- Needed: the front and roof of the case of a benchtop tissue grinder, over its drive and mains electrics. 300 a year, without costly tooling.
- Datum: top of the base plate, middle plane, rear face of the case.
- Two side walls, outer faces 400 mm apart, close the ends. The roof's top is 326 mm up. The base plate's front edge is 255 mm forward.
- A fascia stands 15 mm off front and roof, down to 95 mm height. It is 284 mm wide, on the middle plane, and its rear wall comes down 20 mm forward of the rear face, 0.2 mm clear of the roof. Behind the fascia the front leans back 6° and passes 278 mm forward at 95 mm height.
- M4 screws hold the fascia from inside: roof, ±100 mm at 32 and 220 mm forward; front, ±110 mm at 121 mm height.
- Controls reach through the front from 97 mm left to 115 mm right, 44 mm up and down the slope from 225 mm height.
- Rubber rings in the roof need a 44 mm hole on the middle plane, 130 mm forward, and a 20 mm hole 124 mm right, 100 mm forward.
- Spills and 70% ethanol must stay out.

The case needs a front and a roof that keep liquid off the electrics, at 300 a year without a mould. I make both from one laser-cut and folded sheet of 1.5 mm DC01, so no seam runs along the front edge of the roof. Its ends are welded to the side walls, then it is powder coated.

- **Lower fold, 78 mm up.** The 6° slope carried straight down would end 33 mm ahead of the base plate. Folding the sheet back below the fascia lands it on the plate's edge.
- **Upper bend, 25 mm outside radius.** It ends 11 mm ahead of the front roof screws, so the fascia's fixings meet flat sheet.
- **Window, 240 × 110 mm.** It leaves at least 10 mm round the controls, with their nuts and clamps.
- **Roof.** It has only the two ring holes and four 4.5 mm screw holes. All lie under the fascia. But the fascia's bare foot would let spilled ethanol creep through the 0.2 mm gap to these holes, and over the upper bend to the window. So a 3 mm bead of silicone sealant closes the foot along the roof and down both sides of the front; the lower edge stays open as a drain. The bead is run on the powder coat once the fascia is screwed on. I choose a neutral-cure silicone, as the acid from the common kind can corrode steel and electrics. To take the fascia off, the bead must be cut, and then run anew.

The part in CadQuery (millimetres):

```python
"""Housing.

x = 0 is the middle plane and z = 0 the top of the base plate.
y points to the rear; the rear face of the case is at y = 140.
The sealant round the fascia's foot is run at assembly, and isn't modelled.
"""

from math import copysign, cos, radians, sin, tan
import cadquery as cq

T = 1.5
WIDTH, TOE, REAR, HEIGHT = 400, -115, 140, 326
KNEE, LEAN, BROW_R = (-140, 78), 6, 25
RAISE = 15
TOP_BOSSES = [(s * 100, y) for s in (-1, 1) for y in (-80, 108)]
FRONT_BOSSES = [(-110, -105), (110, -105)]
PANEL_Z = 227
AXIS_Y = 10  # the middle of the 44 mm hole
GLAND_AT = (124, 40)
ROOF_HOLE = 44


def slope(z, raised=0):
    """The point (y, z) on the sloping front, or on a face raised off it."""
    return KNEE[0] + (z - KNEE[1]) * tan(radians(LEAN)) - raised / cos(radians(LEAN)), z


HOUSING_LINE = [(TOE, 0), (*KNEE, 2 * T), (*slope(HEIGHT), BROW_R), (REAR, HEIGHT)]
FACE = cq.Plane(
    origin=(0, *slope(PANEL_Z, RAISE)),
    xDir=(1, 0, 0),
    normal=(0, -cos(radians(LEAN)), sin(radians(LEAN))),
)  # the fascia's front; the origin is level with the middle of the controls
ROOF = cq.Plane(origin=(0, 0, HEIGHT), xDir=(1, 0, 0), normal=(0, 0, 1))


def inset(line, t=T):
    """A line of corners, moved t to its right."""
    points = [cq.Vector(c[0], c[1], 0) for c in line]
    ways = [(b - a).normalized() for a, b in zip(points, points[1:])]
    moved = []
    for p, c, a, b in zip(points, line, ways[:1] + ways, ways + ways[-1:]):
        q = p + (a + b).cross(cq.Vector(0, 0, 1)) * (t / (1 + a.dot(b)))
        moved.append((q.x, q.y, *[r + t * copysign(1, a.cross(b).z) for r in c[2:]]))
    return moved


def bent(line, width, t=T):
    """A sheet that is bent along a line (y, z) or (y, z, radius)."""
    corners = [*line, *inset(line, t)[::-1]]
    sheet = (
        cq.Workplane("YZ")
        .polyline([c[:2] for c in corners])
        .close()
        .extrude(width / 2, both=True)
    )
    for y, z, r in sorted((c for c in corners if c[2:]), key=lambda c: c[2]):
        sheet = sheet.edges(cq.selectors.NearestToPointSelector((0, y, z))).fillet(r)
    return sheet


window = cq.Sketch().push([(5, 0)]).rect(240, 110).reset().vertices().fillet(8)

result = (
    bent(HOUSING_LINE, WIDTH)
    # the two ring holes in the roof
    .copyWorkplane(cq.Workplane(ROOF))
    .pushPoints([(0, AXIS_Y)])
    .circle(ROOF_HOLE / 2)
    .cutBlind(-5)
    .copyWorkplane(cq.Workplane(ROOF))
    .pushPoints([GLAND_AT])
    .circle(20 / 2)
    .cutBlind(-5)
    # behind the controls
    .copyWorkplane(cq.Workplane(FACE))
    .placeSketch(window)
    .cutBlind(-20)
    .copyWorkplane(cq.Workplane(ROOF))
    .pushPoints(TOP_BOSSES)
    .circle(4.5 / 2)
    .cutBlind(-5)
    .copyWorkplane(cq.Workplane(FACE))
    .pushPoints(FRONT_BOSSES)
    .circle(4.5 / 2)
    .cutBlind(-20)
)
```
